- Holds the spindle that turns the wafer in a pre-aligner, and is the reference from which a lift round it is centred.
- Datum: the deck's top face on the spindle's axis, z up.
- Deck: 6.35 thick, bore 38 H7, four M3 threads on radius 24.5, 90° apart.
- Spindle: two bearings, 15 x 28 x 7, with middles at z 28.15 and -6.85, and an 18.5 spacer between them. A wave spring, 27.6 across and 2 high when loaded, presses the lower outer ring down with 65 N.
- Spindle flange: 33 across, underside at z 33.65.
- Lift: a sleeve with a 42 bore surrounds the housing, and is set with 1 mm gauge pins. Between radii 21 and 50, lift parts come down to z 9.65.
- Load: 20 N up or down at radius 153, from a hand wiping the rotor.
- Cleanroom, 5 to 40 °C; 150 a year.

Everything that matters on this part is round and shares one axis: two bearing seats, the pilot in the deck and the outside from which the lift is set. It is therefore turned, from 6061-T6, and anodised.

A hand on the rotor tips the spindle with 20 x 153 = 3,060 N mm. The bearings are 35 mm apart, so each takes 3,060 / 35 = 87 N sideways.

The upper bearing rests on a shoulder, which carries a push from above directly. The lower seat is 9 mm deep, for a 7 mm bearing and 2 mm of spring. There the outer ring can slide, and the spring takes out the play. Its 65 N also exceeds the 20 N of an upward pull.

The barrel is 40 mm across, which leaves exactly the gauge pins' 1 mm inside the sleeve. The flange is 5 mm thick. With 3 mm screw heads on it, it stays 1.65 mm below the lowered lift.

CAD program (build123d, mm):

```python
"""Bearing housing. z = 0 is the flange's face on the deck. The lower outer ring slides in its seat, under the wave spring; the barrel, h7, is the datum from which the lift is centred."""

import math
from build123d import *

PLATE = 6.35
FIT = 0.04  # comes off the pilot's diameter
EDGE = 0.4
CLEAR = {2: 2.4, 2.5: 2.9, 3: 3.4, 4: 4.5}
DECK_Z = 96
DECK_TOP = DECK_Z + PLATE
SPINDLE_BEARING = (15, 28, 7, 19.2)  # 6902: bore, outside, width, inner ring
HOUSING_Z, HOUSING_TOP, HOUSING_D, HOUSING_PILOT, HOUSING_BORE = 92, 134, 40, 38, 25
HOUSING_FLANGE_D, HOUSING_FLANGE_T, HOUSING_SCREW_R = 58, 5, 24.5
QUARTERS = (45, 135, 225, 315)
WAVE_ROOM = 2
UP = (0, 0, 1)
RIGHT = (1, 0, 0)
BACK = (0, 1, 0)
HANGS = (Align.CENTER, Align.CENTER, Align.MAX)


def at(x, y, z, way=UP):
    """A place whose z axis points the given way."""
    return Location(Plane((x, y, z), x_dir=BACK if way[0] else RIGHT, z_dir=way))


def on(points, z, way=UP):
    return [at(x, y, z, way) for x, y in points]


def ring(radius, angles, turn=0, x=0):
    return [(x + radius * math.cos(math.radians(a + turn)), radius * math.sin(math.radians(a + turn))) for a in angles]


def drill(places, d, depth):
    with Locations(*places):
        Cylinder(d / 2, depth, align=HANGS, mode=Mode.SUBTRACT)


def outline(points, plane=Plane.XY, radius=0):
    with BuildSketch(plane) as sketch:
        with BuildLine():
            Polyline(*points, close=True)
        make_face()
        if radius:
            fillet(sketch.vertices(), radius)
    return sketch.sketch


def turned(*steps):
    """The half section of a round piece, from (diameter, z) pairs."""
    return outline([(d / 2, z) for d, z in steps], Plane.XZ)


def rims(part, *which):
    """The circular edges about the z axis at the given (diameter, z)."""
    return [e for e in part.edges().filter_by(GeomType.CIRCLE)
            if any(abs(2 * e.radius - d) < 1e-3 and (e.arc_center - Vector(0, 0, z)).length < 1e-3 for d, z in which)]


_, seat, width, _ = SPINDLE_BEARING
low, high, pilot = HOUSING_Z - DECK_TOP, HOUSING_TOP - DECK_TOP, HOUSING_PILOT - FIT
with BuildPart() as part:
    revolve(turned((seat, low), (pilot, low), (pilot, 0), (HOUSING_FLANGE_D, 0), (HOUSING_FLANGE_D, HOUSING_FLANGE_T), (HOUSING_D, HOUSING_FLANGE_T),
                   (HOUSING_D, high), (seat, high), (seat, high - width), (HOUSING_BORE, high - width),
                   (HOUSING_BORE, low + width + WAVE_ROOM), (seat, low + width + WAVE_ROOM)), Axis.Z)
    chamfer(rims(part, (seat, low), (pilot, low), (seat, high), (HOUSING_D, high), (HOUSING_FLANGE_D, HOUSING_FLANGE_T)), EDGE)
    drill(on(ring(HOUSING_SCREW_R, QUARTERS), HOUSING_FLANGE_T), CLEAR[3], HOUSING_FLANGE_T)

result = part.part
```
